A knitted glove senses whether each finger is straight. A probe with a magnetic switch sits on the back of the finger, and a magnet ahead of it moves away as the finger bends. Your part carries the magnet.

The probe is 4.8 mm across and points toward the fingertip, with its axis 8 mm above the knit and that of the switch inside it at 8.3 mm. With the finger straight, leave 1.3 mm of air between its tip and your part. The magnet is a disc, 5 mm across and 3 mm thick. It must lie on the switch's axis with one pole toward it, no more than 2.5 mm from the probe's tip. It must never work loose toward the probe. The knit is soft and stretches, and the part must not tip over on it. Wearers will knock it against furniture. One per finger, five per glove: 100,000 a year.

The magnet goes in from the fingertip's side, so the wall between it and the probe holds it back even if the glue fails. That wall is 0.9 mm thick; with the 1.3 mm gap, the magnet lies 2.2 mm from the probe's tip.

The post is 7.4 mm long, 9 mm wide and 12.8 mm high, with a rounded top that glances off furniture. A 5.1 mm pocket, 6.5 mm deep, sits on the switch's axis at 8.3 mm, with 1.9 mm of wall beside and above it.

A tall post on knit would tip, so thin tabs reach 4.6 mm fore and aft and make the base 16.6 mm long. Each has two 1.4 mm holes for a bar tack. The rear pair lies partly under the probe, so this part is sewn on before the probe. PA6 keeps the tabs tough where the thread pulls. A slot below the pocket takes out the thick lump that would sink in moulding. It opens the same way as the pocket, so one core forms both.

The model, in build123d:

```python
"""Magnet block. A round-topped post; the magnet is glued in from the fingertip's side, with a pole toward the probe.
The origin is on the knit under the middle of the post, x toward the fingertip and z up; the probe's tip lies at x = -5."""

import math
from build123d import *

FOOT_T = 1.2
STITCH_D = 1.4
TAB_L = 8
REED_L = 14
REED_W = 11
PROBE_Z = 8.3
POST_L = 7.4
POST_W = 9
POST_H = 12.8
SENSOR_TAB = 4.6  # each tab has two holes for a bar tack; the rear pair lies partly under the probe, so this part is sewn on first
MAGNET_D = 5


def rounded_outline(corners):
    """A flat face through corners (x, y) or (x, y, radius)."""
    points, edges, ends = [Vector(c[0], c[1]) for c in corners], [], []
    for k, corner in enumerate(corners):
        p, r = points[k], corner[2] if len(corner) > 2 else 0
        a, b = (points[k - 1] - p).normalized(), (points[(k + 1) % len(points)] - p).normalized()
        half = math.radians(a.get_angle(b)) / 2
        reach = r / math.tan(half)
        ends.append((p + a * reach, p + b * reach))
        if reach > 0.01:
            edges.append(Edge.make_three_point_arc(p + a * reach, p + (a + b).normalized() * (r / math.sin(half) - r), p + b * reach))
    edges += [Edge.make_line(a[1], b[0]) for a, b in zip(ends, ends[1:] + ends[:1]) if (a[1] - b[0]).length > 1e-6]
    face = Face(Wire(edges))
    return face if face.normal_at().Z > 0 else -face


def window(x0, x1, y0=-400, y1=400):
    return rounded_outline([(x0, y0), (x1, y0), (x1, y1), (x0, y1)])


UP = (Align.CENTER, Align.CENTER, Align.MIN)


def peg(d, z0, z1, draft=0.5):
    """A round pin, d across at z1, that is wider at z0 by its draft."""
    wide = d / 2 + abs(z1 - z0) * math.tan(math.radians(draft))
    return Solid.make_cone(wide, d / 2, abs(z1 - z0), Plane((0, 0, z0), z_dir=(0, 0, z1 - z0)))


def tapered(face, way, length, draft):
    """The face drawn out along way, narrowing by its draft."""
    plane, wire = Plane(face), face.outer_wire()
    end = plane.from_local_coords(plane.to_local_coords(wire).offset_2d(-length * math.tan(math.radians(draft)), Kind.INTERSECTION))
    return Solid.make_loft([wire, Pos(Vector(way) * length) * end], ruled=True)


def plate(bounds, r):
    x0, x1, y0, y1 = bounds
    return rounded_outline([(x0, y0, r), (x1, y0, r), (x1, y1, r), (x0, y1, r)])


def tab(x, way, width, lift=0.0, length=TAB_L):
    """A tab that is stitched to the cloth, from the face at x."""
    return tapered(Plane.YZ.offset(x) * window(-width / 2, width / 2, lift, FOOT_T + 0.1), (way, 0, 0), length, 0.5)


ALONG = Rot(Y=90)  # turns z along the finger
SWITCH_HOLES, POST_HOLES = ([(x * (length + SENSOR_TAB) / 2, y * (width / 2 - 2.2)) for x in (-1, 1) for y in (-1, 1)] for length, width in ((REED_L, REED_W), (POST_L, POST_W)))


def arched(width, high, r):
    return rounded_outline([(-width / 2, 0), (width / 2, 0), (width / 2, high, r), (-width / 2, high, r)])


MAGNET_X = 0.9 - POST_L / 2  # the pocket's floor

with BuildPart() as post:
    add(tapered(Plane.YZ.offset(POST_L / 2) * arched(POST_W, POST_H, POST_W / 2 - 0.5), (-1, 0, 0), POST_L, 0.5))
    with Locations(Pos(0, 0, PROBE_Z) * ALONG):
        add(peg(MAGNET_D + 0.1, POST_L / 2, MAGNET_X), mode=Mode.SUBTRACT)
    add(tapered(Plane.YZ.offset(POST_L / 2) * plate((1.4 - POST_W / 2, POST_W / 2 - 1.4, 1.5, 4.5), 0.6), (-1, 0, 0), POST_L - 1.4, 0.5), mode=Mode.SUBTRACT)
    add([tab(POST_L / 2, 1, POST_W - 0.6, 0, SENSOR_TAB), tab(-POST_L / 2, -1, POST_W - 0.6, 0.1, SENSOR_TAB)])
    with Locations(*POST_HOLES):
        Cylinder(STITCH_D / 2, 2 * FOOT_T, align=UP, mode=Mode.SUBTRACT)

result = post.part
```
